The thumb lock of a mechanical hand needs a light spring that lies across the inside of the palm. One end sits in a slot in a block, 7.2 mm long, 2.3 mm high and 6 mm deep, open toward the fingers, and is held there by a 2.2 mm screw through its middle; the slot's palm-side face takes the reaction.

Call that face zero height and measure along the palm from the screw. The pawl's heel is 6 mm wide, centred at 44.5 mm, and its contact face stands 3.35 mm high. Press it away from the palm with roughly 1 N. Each release pushes it back about 0.9 mm. Past the heel the palm's inner face lies about 0.3 mm below zero and is free to lean on, up to the side wall at 65 mm. The spring is loaded all its life, indoors, and should be renewable with a screwdriver. Twenty a year.

A cantilever 44 mm long would do, but the palm beyond the heel offers a second support. So the spring is a shallow bow: held at one end, sliding on the palm at the other, with the heel pressing on it in between. Supported on both sides, it stays stiff enough at 1.9 mm thick and 6 mm wide, the slot's own depth.

Unbent, the bow stands 0.9 mm higher than the heel's face at the heel's near edge, where the two touch, so fitting it gives the preload; the force is to be tested. The far end stops about 62 mm from the screw, short of the side wall, and can slide as the bow flattens.

It never relaxes, so it is PETG, which takes lasting strain better than PLA. Printed on its edge, it flexes within its layers and does not peel them apart. The root is a straight tab with a 2.4 mm hole: one screw keeps it in its slot, and one screw frees it.

CAD program (build123d, mm):

```python
"""Leaf spring. A bow, kept in its pocket at one end and sliding on the palm at the other; between its crown and the sliding end it presses the pawl's heel.

x runs along the palm, with the screw at x = -27.5; y points away from the palm, with the slot's palm-side face at y = -13.65; z = 0 is the edge that stands on the slot's floor."""

from build123d import *

LENGTH = 161
CREASE_Z = 117.5
HALF_WIDTH = 40
WALL = 2.2
SKIN = [
    (0, 39, 38, 33, 32, 32, 33, 28),
    (18.5, 38, 37.1, 31, 29.2, 28.5, 31.2, 23.5),
    (37, 37, 36, 28.8, 26.4, 25, 29.2, 19),
    (55.5, 36.1, 34.6, 26.4, 23.5, 21.6, 27, 14.6),
    (74, 35.6, 32.6, 23.5, 20.5, 18.6, 24, 10.4),
    (85, 36, 30.2, 20.2, 18, 17.2, 19.8, 8.4),
    (96, 37.1, 26.4, 15.3, 14, 16.1, 14.4, 6.7),
    (107, 38.5, 21.9, 9.7, 9.2, 15.1, 8.8, 5),
    (CREASE_Z, HALF_WIDTH, 17.3, 4, 4, 14.2, 3.4, 3.4),
    (LENGTH, HALF_WIDTH, 16.4, 3.5, 3.5, 12.3, 3, 3),
]
WALLS = [(0, 3, 3, 3, 3), (74, 3, 3, 3, 3), (96, WALL, 3, 3, 3), (CREASE_Z, WALL, 3, 3, 3), (LENGTH, WALL, 2.8, 2, 2)]
SCREW_CLEAR_D = 2.4
THUMB_X = 17
THUMB_PAWL_W = 6
THUMB_HEEL_Y = -10.3
LEAF_Z, LEAF_W, LEAF_T, LEAF_X0, LEAF_X1 = 133.5, 6, 1.9, -31, 33.5
LEAF_ROOT_L = 7
LEAF_ROOT_Y = -12.7
LEAF_TIP_GAP = 0.05
LEAF_PRELOAD = 0.9  # the unbent bow is drawn so far into the pawl's heel; the play of the pawl's pin gives a quarter of it back


def between(rows, at):
    """The row of a table at a value of its first column."""
    a, b = next((a, b) for a, b in zip(rows, rows[1:]) if at <= b[0] or b is rows[-1])
    return [u + (v - u) * (at - a[0]) / (b[0] - a[0]) for u, v in zip(a, b)]


def palm_inside(z):
    """The y of the palm's inner face."""
    return between(WALLS, z)[2] - between(SKIN, z)[2]


LEAF_SCREW_X = LEAF_X0 + LEAF_ROOT_L / 2

knee = LEAF_X0 + LEAF_ROOT_L
with BuildPart() as spring:
    with BuildSketch():
        with BuildLine(mode=Mode.PRIVATE):
            bow = ThreePointArc((knee + LEAF_T, LEAF_ROOT_Y), (THUMB_X - THUMB_PAWL_W / 2, THUMB_HEEL_Y + LEAF_PRELOAD - LEAF_T / 2),
                                (LEAF_X1, palm_inside(LEAF_Z + LEAF_W) + LEAF_TIP_GAP + LEAF_T / 2))
        SlotArc(bow, LEAF_T)
        with Locations((LEAF_X0, LEAF_ROOT_Y)):
            Rectangle(LEAF_ROOT_L + LEAF_T, LEAF_T, align=(Align.MIN, Align.CENTER))
    extrude(amount=LEAF_W)
    with Locations(Location((LEAF_SCREW_X, LEAF_ROOT_Y, LEAF_W / 2), (90, 0, 0))):
        Cylinder(SCREW_CLEAR_D / 2, 2 * LEAF_T, mode=Mode.SUBTRACT)

result = spring.part
```
